Inside a magnetic base, this part links the finger lever to the rotating magnet and sets the ends of its travel. Datum: the base's front face on the magnet's axis.

- The magnet's end lies 3 mm inside, in a 30 mm bore. It has a cross groove 4.3 mm wide and 4 mm deep, 45 degrees anticlockwise from the lever seen from the front.
- The lever has a pocket 18.2 x 4.2 mm, 22.8 mm deep, centred 2 mm off the axis towards its finger end. It opens at the datum, where the lever's back face lies, and narrows by half a degree per side.
- The lever turns in a 26.3 mm hole in the cover and must not come out.
- Behind the cover, two lugs reach 2.5 mm inwards. They lie left and right of the axis between 26.3 and 29.8 mm diameter, each 42 degrees wide.
- Travel: 48 degrees to each side of upright.
- Hand torque up to 2 N m; greasy surroundings.
- Yearly need: 4,000.

One ABS moulding does three jobs: it turns the magnet, keeps the lever in and meets the stops. Moulding suits 4,000 a year of a shape with a flat blade on each side of a disc.

The disc is 24 mm across, so it passes inside the lugs. Two wings reach out to 29.4 mm. They clear the 30 mm bore and are too wide for the cover's 26.3 mm hole, so the lever cannot pull out. Each wing spans 42 degrees, which leaves 180 - 42 - 42 = 96 degrees of travel. At 2 N m each wing presses its lug with about 72 N on 3.6 mm², or 20 MPa.

Behind the disc a tongue 22 x 4 x 4 mm enters the magnet's groove with 0.15 mm at each side. In front, an 18 x 4 mm stem, 18 mm long, is cemented into the lever. Its flat section carries the torque without a screw. Both blades have half a degree of draft.

The model, in CadQuery:

```python
"""Switch driver. Its wings lie behind the plate, keep the lever in and meet the stops; its tongue turns the magnet."""

from math import cos, radians, sin
import cadquery as cq

DRAFT = 1
POLE_ANGLE = 45  # from the blade to the magnet's poles and slot: they lie level at ON and upright at OFF
THROW = 48  # to each side of upright; both stops lie 3 degrees past centre, so the magnet can't turn itself over
FLANGE_T, FLANGE_D, STOP_D = 2.5, 29.4, 24
TONGUE, STEM = (22, 4, 4), (18, 4, 18)  # long, thick and high
STEM_OFF = 2
END_PLAY = 0.2
STOP_ANGLE = (180 - 2 * THROW) / 2  # of each stop lug and each wing

flange = cq.Workplane("XY", origin=(0, 0, -END_PLAY))
wing_x = FLANGE_D / 2 * cos(radians(STOP_ANGLE / 2))
wing_y = FLANGE_D / 2 * sin(radians(STOP_ANGLE / 2))
wing = (
    flange.lineTo(wing_x, -wing_y)
    .threePointArc((FLANGE_D / 2, 0), (wing_x, wing_y))
    .close()
    .extrude(-FLANGE_T)
)

stem = (
    cq.Workplane("XY", origin=(STEM_OFF, 0, -END_PLAY))
    .rect(*STEM[:2])
    .extrude(STEM[2], taper=DRAFT / 2)
)

tongue = (
    cq.Workplane("XY", origin=(0, 0, -END_PLAY - FLANGE_T))
    .transformed(rotate=(0, 0, POLE_ANGLE))
    .rect(*TONGUE[:2])
    .extrude(-TONGUE[2], taper=DRAFT / 2)
)

driver = (
    flange.circle(STOP_D / 2)
    .extrude(-FLANGE_T)
    .union(wing)
    .union(wing.rotate((0, 0, 0), (0, 0, 1), 180))
    .union(stem)
    .union(tongue)
)

result = driver
```
